Design the piece that joins a gearmotor's shaft to a pneumatic wheel on a small slope mower. Four go on each machine, so 1,600 a year.

Measure from the shaft's shoulder, outward. The shaft is 17 mm in diameter and ends at 48 mm, with an M8 thread in its end. A key 5 mm wide and 36 long lies between 6 and 42 mm and stands 2 mm proud. The end screw carries a washer 28 mm across and 4 thick.

The wheel has two steel discs, together 5 mm thick, with a centre hole of 36.3 mm and four 9 mm holes on a 70 mm circle. Its inner disc face must sit at 42 mm. Four nuts that hold the rim together, 15 mm across their corners, stand on that face on a 108 mm circle.

Peak torque is 42 N m. A bump puts 1.2 kN on the wheel's middle plane. It runs in mud and wet grass.

Torque goes in through the key, so I check that first: 42 N m at 8.5 mm radius is 4.9 kN, on 31 mm of straight flank 2 mm high, or 80 MPa. C45 carries that without hardening.

The hub is turned from bar, drilled, tapped and broached. A 36 mm pilot centres the wheel, so the bolts only clamp. It is 8 mm long, 3 more than the discs, and ends 2 mm beyond the shaft. The washer therefore pulls the hub against the shoulder and doesn't bottom on the shaft.

The flange is 88 mm across, which leaves 5 mm of metal outside the M8 threads and 2.5 to the rim's nuts. It is 10 thick, which gives the threads 1.25 diameters of engagement. Behind it the body drops to a 34 mm sleeve, with 6.2 mm of wall over the keyway. The threads sit at 45 degrees to the keyway. Lead-in chamfers of 0.5 mm help it onto the shaft.

CAD program (FreeCAD, mm):

```python
"""Hub."""

import FreeCAD as App
import Part
from FreeCAD import Vector

AXLE_D = 17
AXLE_KEY = (5, 5, 36)
HUB_BACK, HUB_SLEEVE_D, HUB_FLANGE_D, HUB_FLANGE_T = 42, 34, 88, 10
HUB_PILOT_D, HUB_PILOT_L, HUB_PCD = 36, 8, 70
KEYWAY = {5: 2.3, 8: 3.3}  # depth in a hub, by the key's width, DIN 6885
EDGE = 0.5  # lead-in chamfer of turned pieces


def turned(points):
    """Revolves an outline of (radius, z) about z."""
    outline = [Vector(r, 0, z) for r, z in points]
    face = Part.Face(Part.makePolygon(outline + outline[:1]))
    return face.revolve(Vector(0, 0, 0), Vector(0, 0, 1), 360)


def keyway(hub, bore, width):
    """Broaches a keyway along +x through a hub."""
    return hub.cut(Part.makeBox(bore / 2 + KEYWAY[width], width, 200, Vector(0, -width / 2, -100)))


def flanged_outline(bore, pilot_d, pilot_l, flange_d, flange_t, sleeve_d, back):
    """(radius, z) round a hub whose flange face lies on z = 0, with the pilot above it."""
    b, p, f, s, c = bore / 2, pilot_d / 2, flange_d / 2, sleeve_d / 2, EDGE
    return [(b, pilot_l - c), (b + c, pilot_l), (p - c, pilot_l), (p, pilot_l - c), (p, 0), (f - c, 0), (f, -c),
            (f, c - flange_t), (f - c, -flange_t), (s + 2, -flange_t), (s, -flange_t - 2), (s, c - back), (s - c, -back), (b + c, -back), (b, c - back)]


hub = turned(flanged_outline(AXLE_D, HUB_PILOT_D, HUB_PILOT_L, HUB_FLANGE_D, HUB_FLANGE_T, HUB_SLEEVE_D, HUB_BACK))
for angle in (45, 135, 225, 315):
    centre = App.Rotation(Vector(0, 0, 1), angle).multVec(Vector(HUB_PCD / 2, 0, 0))
    hub = hub.cut(Part.makeCylinder(8 / 2, HUB_FLANGE_T + 2, centre - Vector(0, 0, HUB_FLANGE_T + 1)))  # M8
hub = keyway(hub, AXLE_D, AXLE_KEY[0])

result = hub
Part.show(result)
```
